- Holds two photoelectric sensors, each of which tells whether one of a lift's two drive belts is still there.
- Datum: robot's centre plane (y 0) and the lift base's top face (z 0); x runs along the belts.
- Belts: 9 mm wide, one above the other, centred at z 11 and z 22. Their near face is at about y 42.
- Sensors: M8 × 1 barrels 40 mm long, seeing up to 20 mm, each with two nuts 13 across flats.
- The base is aluminium, thick enough for threads.
- Room along x: 130 mm between a pulley and a camera stand.
- Load: the sensors' 14 g each, and vibration.
- 2,000 a year.

The sensors look sideways at the belts from a flat base, so the bracket is an angle: 2 mm S235, laser-cut, bent once and zinc-plated.

The belts are only 11 mm apart in height, and the sensor nuts are 15 over their corners. One above the other they would collide, so the two 8.5 mm holes are also staggered by 18 along the belts. Each still faces the middle of its own belt.

The upright's face is at y 20. With the lenses 10 mm out, they stand about 12 mm from the belts, well inside their range.

The bracket is 60 long. Its two M5 foot screws are 46 apart, outside both barrels, where a key reaches them from above. The lower sensor's hole comes within 3 mm of the bend and would be drawn oval, so both holes are made after bending.

CAD program (CadQuery, mm):

```python
"""Sensor bracket, drawn in its place on the robot: z 0 is the floor, and the lift base's top face is at z 100."""

import cadquery as cq

SIDES = (-1, 1)  # lower and upper belt
CLEAR = {3: 3.4, 4: 4.5, 5: 5.5, 6: 6.6, 8: 9, 10: 11}
BASE_Z = (64, 100)
BELT_Z = 116.5
BELT_TRACKS = [s * 5.5 for s in SIDES]
EYE_Y = 20
EYE_HOLE = 8.5
EYES, EYE_FEET = [(x, BELT_Z + z) for x, z in zip((-121, -103), BELT_TRACKS)], [(x, EYE_Y - 13) for x in (-135, -89)]
SHEET = 2
BEND = 2


(left, y), (right, _) = EYE_FEET
foot, top = BASE_Z[1], EYES[1][1] + 9

bracket = (
    cq.Workplane("YZ", origin=(left - 7, 0, 0))
    .polyline([
        (y - 7, foot),
        (EYE_Y, foot),
        (EYE_Y, top),
        (EYE_Y - SHEET, top),
        (EYE_Y - SHEET, foot + SHEET),
        (y - 7, foot + SHEET),
    ])
    .close()
    .extrude(right - left + 14)
)

# the bend, outside and inside
bracket = bracket.edges("|X and >Y and <Z").fillet(BEND + SHEET)
inner_corner = ((left + right) / 2, EYE_Y - SHEET, foot + SHEET)
bracket = bracket.edges(cq.selectors.NearestToPointSelector(inner_corner)).fillet(BEND)

foot_holes = (
    cq.Workplane("XY", origin=(0, 0, foot))
    .pushPoints(EYE_FEET)
    .circle(CLEAR[5] / 2)
    .extrude(SHEET)
)
eye_holes = (
    cq.Workplane("XZ", origin=(0, EYE_Y, 0))
    .pushPoints(EYES)
    .circle(EYE_HOLE / 2)
    .extrude(SHEET)
)

result = bracket.cut(foot_holes).cut(eye_holes)
```
